Design the fitting through which used rinse water leaves a benchtop slide stainer. It joins a hose inside the machine to the laboratory's waste hose outside.

It sits in a round 25.4 mm hole in a 1.5 mm coated steel wall. The waste hose outside fits a 20 mm spigot. The hose inside is soft rubber with an 18 mm bore, to be stretched over a 20 mm tail. Each is held by a clip; the inner one is 7 mm wide.

Flow is by gravity alone, up to 6 L/min. The axis is 14 mm below the basin's floor. A switch shuts off the supply when water stands 18 mm above that floor, so the fitting must take little head. If the drain blocks, water can rise at most 80 mm above the axis, which is 0.8 kPa.

The waste hose gets tugged when the bench is cleaned. The water carries ethanol, stain and traces of xylene, at 15 to 40 °C. One per machine makes 300 a year.

With only a few centimetres of head, the bore matters most. The hoses set 20 mm outside, and a 1.5 mm wall leaves a straight 17 mm bore. At 6 L/min the water runs at 100 cm³/s / 2.27 cm² = 44 cm/s, which takes about 10 mm of head, plus friction. No step inside catches debris.

The part is turned from stainless 316, which withstands the waste and gives thin tails enough strength for a tugged hose.

Outside, the spigot is 25 mm long. Inside, the tail has 22 mm beyond the thread, room for the hose and its 7 mm clip. Both are smooth with chamfered ends. At 0.8 kPa a clip holds without barbs.

A 36 mm flange, 4 mm thick, bears on the wall, and a lock nut on an M25 x 1.5 thread clamps it from inside. The first 1.3 mm of the shank is plain to centre it. That is less than the wall's thickness, so the nut pulls on the sheet. A groove behind it lets the thread run out.

The part in build123d (millimetres):

```python
"""Drain outlet."""

from build123d import *

FLANGE_D = 36
FLANGE_T = 4
SPIGOT_D = 20
SPIGOT_OUT = 29
DRAIN_BORE = 17
SHANK_D = 25
SHANK_L = 12
REGISTER = 1.3
RELIEF_D = 22.8
RELIEF_W = 2.5
TAIL_L = 34
CUT = Mode.SUBTRACT


def rod(d, z0, z1, place=Pos(), mode=Mode.ADD):
    with Locations(place * Pos(0, 0, (z0 + z1) / 2)):
        Cylinder(d / 2, abs(z1 - z0), mode=mode)


def turned(profile):
    """A body of revolution about z from corners (diameter, z)."""
    with BuildPart() as part:
        with BuildSketch(Plane.XZ):
            Polygon((0, profile[0][1]), *[(d / 2, z) for d, z in profile], (0, profile[-1][1]), align=None)
        revolve(axis=Axis.Z)
    return part.part


FLANGE = [(FLANGE_D - 2, FLANGE_T), (FLANGE_D, FLANGE_T - 1), (FLANGE_D, 0), (SHANK_D, 0), (SHANK_D, -REGISTER), (RELIEF_D, -REGISTER),  # the register centres it in the wall
          (RELIEF_D, -REGISTER - RELIEF_W), (SHANK_D, -REGISTER - RELIEF_W), (SHANK_D, 1 - SHANK_L), (SHANK_D - 2, -SHANK_L)]
DRAIN = [(SPIGOT_D - 1, SPIGOT_OUT), (SPIGOT_D, SPIGOT_OUT - 1), (SPIGOT_D, FLANGE_T), *FLANGE,  # for a 20 mm drain hose
         (SPIGOT_D, -SHANK_L), (SPIGOT_D, 2 - TAIL_L), (SPIGOT_D - 1, -TAIL_L)]

with BuildPart() as part:
    add(turned(DRAIN))
    rod(DRAIN_BORE, -TAIL_L, SPIGOT_OUT, mode=CUT)

result = part.part
```
